Four screws set the height of a probe station's platen, linked by a toothed belt. This one carries the hand knob and must end the travel both ways, so that the belt never takes a hand's full torque. Heights count from the lower face of its belt pulley.

- Upward from 0: pulley, 8 mm bore, 16 long; shim, 1; ball bearing 608, 8 mm bore, 7 wide, held in the platen. Above it the platen has an 8 mm hole.
- Knob: underside at +31.5, bore 5 mm and 17 deep, held by a set screw 3.5 above its underside.
- Nut: M10 × 1, 14 long, fixed against turning. Its top lies at −2 with the platen lowest and at −42 with it highest.
- Two screw heads stand on the nut, 8.75 mm from the axis at their nearest.
- With the platen lowest, the deck is at −62.
- Torque at either stop: 2 N m. Weight and a resting hand: about 80 N.
- 60 a year.

Both stops are on the screw itself. A collar 14 mm across and 2 mm thick, just under the pulley, meets the nut's top at the lowest setting and passes inside the screw heads. The thread ends at −56, where an M4 hole takes a washer that meets the nut's underside after 40 mm of travel. Washer and screw head still clear the deck.

Under the collar a groove 3 mm long and 8.5 mm in diameter gives the threading tool its run-out, so the nut can come right up to the collar.

The journal is 24 mm long and 8.005 mm in diameter, a light press in the bearing. Above it the shaft drops to 4.96 mm for the knob, with a flat for the set screw. Beside that flat a 4.48 mm circle remains: 16 × 2000 / (π × 4.48³) = 113 MPa in shear. 304 stainless yields near 124, so the margin is thin.

It is turned from bar against the centre, then turned round for the knob's end.

The part in CadQuery (millimetres):

```python
"""Knob jack screw."""

import cadquery as cq

PITCH = {2: 0.4, 2.5: 0.45, 3: 0.5, 4: 0.7, 5: 0.8, 6: 1, 8: 1.25}
BEARING = {"608": (8, 22, 7, 12.5), "625": (5, 16, 5, 8.5), "F686": (6, 13, 5, 8), "6804": (20, 32, 7, 23.8)}
JOURNAL_GRIP = 0.005
KNOB_SHAFT = 5
KNOB_GRIP = 15
KNOB_END_D, KNOB_FLAT = KNOB_SHAFT - 0.04, KNOB_SHAFT / 2 - 0.5  # of the shaft's end, and from its axis to the flat
PLATEN_Z, PLATEN_T, SKIN_T = 175, 12, 1.5  # PLATEN_Z: its underside
PLATEN_TOP = PLATEN_Z + PLATEN_T + SKIN_T
HEIGHT_RANGE = (-5, 35)
JACK_D = 10
JACK_JOURNAL_D = BEARING["608"][0] + JOURNAL_GRIP
JACK_END_THREAD = 9
JACK_COLLAR_D, JACK_COLLAR_H, JACK_RELIEF_D, JACK_RELIEF_W = 14, 2, 8.5, 3  # only the knob's jack has stops, so that the belt never takes a hand's torque
JACK_EDGE = 0.6
HEIGHT_KNOB_Z = PLATEN_TOP + 1
PULLEY_L = 16
PULLEY_Z = PLATEN_Z - 1 - PULLEY_L
JACK_NUT_L = 14
JACK_THREAD = JACK_COLLAR_H + HEIGHT_RANGE[1] - HEIGHT_RANGE[0] + JACK_NUT_L


def tapped(body, face, m, depth):
    """A blind thread, with its core hole three pitches deeper."""
    body = body.faces(face).workplane().hole(m, depth)
    return body.faces(face).workplane().hole(m - PITCH[m], depth + 3 * PITCH[m])


def knob_end(body, start, hub):
    """The end of a shaft that takes a knob whose hub begins at z = hub, with the flat for its set screw."""
    edge = 0.4
    flat = cq.Workplane("XY").box(
        KNOB_SHAFT - KNOB_FLAT, 2 * KNOB_SHAFT, KNOB_GRIP - 1, centered=(False, True, False)
    ).translate((KNOB_FLAT, 0, hub + 1))
    return (
        body.faces(">Z").workplane()
        .circle(KNOB_END_D / 2).extrude(hub + KNOB_GRIP - start)
        .faces(">Z").edges().chamfer(edge)
        .cut(flat)
    )


JACK_JOURNAL = PULLEY_L + 1 + BEARING["608"][2]

# Thread, relief, collar and journal; z from the shoulder under the pulley.
screw = (
    cq.Workplane("XY", origin=(0, 0, -JACK_THREAD))
    .circle(JACK_D / 2).extrude(JACK_THREAD - JACK_COLLAR_H - JACK_RELIEF_W)
    .faces("<Z").edges().chamfer(JACK_EDGE)
    .faces(">Z").workplane().circle(JACK_RELIEF_D / 2).extrude(JACK_RELIEF_W)
    .faces(">Z").workplane().circle(JACK_COLLAR_D / 2).extrude(JACK_COLLAR_H)  # the lower stop
    .faces(">Z").workplane().circle(JACK_JOURNAL_D / 2).extrude(JACK_JOURNAL)
    .faces(">Z").edges().chamfer(JACK_EDGE)
)
screw = tapped(screw, "<Z", 4, JACK_END_THREAD)  # for the washer that is the upper stop
screw = knob_end(screw, JACK_JOURNAL, HEIGHT_KNOB_Z - PULLEY_Z)

result = screw
```
